This is the sheet that a small 12 V motor's rotor core is stacked from: twenty to a 10 mm core, so 2,000,000 a year.

The core has three poles and turns at 6,770 rpm between two magnet arcs with an inner radius of 11.95 mm. Each magnet pole sends about 0.085 mWb through it, and the field changes at 113 Hz. Loss in the iron shows directly in the idle current, which must stay low. The core is pressed on a shaft with a hardened 2.06 mm knurl, after passing a 1.99 mm journal.

Coils are wound round the poles in place. With their end walls they take the space from 3.9 to 9.2 mm from the axis. The stack must hold together by itself on its way to the press.

Low loss at 113 Hz asks for thin sheets, insulated from each other. M400-50A comes 0.5 mm thick with a coat on both faces.

The teeth are 5 mm wide. If one tooth takes a whole pole's flux, it sees 0.085 mWb / (5 × 10 mm²) = 1.7 T, about where this steel begins to saturate, so they shouldn't be narrower. The outside is 23 mm, which leaves an air gap of 0.45 mm. The pole shoes begin at a radius of 10 mm, outside the coils, with gaps of 2.2 mm between them for the wire.

At this number the sheets are stamped in a progressive die. On each tooth a 1.5 mm peg is half-sheared 0.25 mm high and locks into the next sheet, so the core leaves the die in one piece without glue or rivets. If every sheet had pegs, though, each core would also lock to the one before it in the die, and none would come out as a separate 10 mm core. So the first sheet of each core has three 1.5 mm holes right through in place of its pegs: the next sheet's pegs still lock into them, and the cores come apart there. The program draws both sheets; its result is the one with pegs, nineteen to a core. The 2.00 mm bore passes the journal and grips the knurl.

CAD program (CadQuery, mm):

```python
"""Lamination."""

import cadquery as cq

PIN_TIGHT = 0.02
CORE_BORE = 2
POLES = 3
LAMINATION_T = 0.5
CORE_D, CORE_HUB_D, TOOTH_W, SHOE_R, SLOT_GAP = 23, 7, 5, 10, 2.2
INTERLOCK_R, INTERLOCK_D, INTERLOCK_H = 6.2, 1.5, 0.25  # a half-sheared peg on each tooth locks the sheets together

TOOTH_L = (SHOE_R + CORE_D / 2) / 2  # ends halfway into the pole shoe

# Three teeth with their pole shoes, on a round hub
outline = (
    cq.Sketch()
    .circle(CORE_D / 2)
    .circle(SHOE_R, mode="s")
    .parray(SHOE_R, 180 / POLES, 360, POLES)
    .rect(CORE_D / 2, SLOT_GAP, mode="s")
    .reset()
    .circle(CORE_HUB_D / 2)
    .parray(TOOTH_L / 2, 0, 360, POLES)
    .rect(TOOTH_L, TOOTH_W)
    .reset()
    .circle(CORE_BORE / 2, mode="s")
    .clean()
)

pegs = (
    cq.Workplane("XY", origin=(0, 0, LAMINATION_T))
    .polarArray(INTERLOCK_R, 0, 360, POLES)
    .circle((INTERLOCK_D + PIN_TIGHT) / 2)
    .extrude(INTERLOCK_H)
)

lamination = (
    cq.Workplane("XY")
    .placeSketch(outline)
    .extrude(LAMINATION_T)
    .polarArray(INTERLOCK_R, 0, 360, POLES)
    .circle(INTERLOCK_D / 2)
    .cutBlind(INTERLOCK_H)
    .union(pegs)
)

result = lamination
```
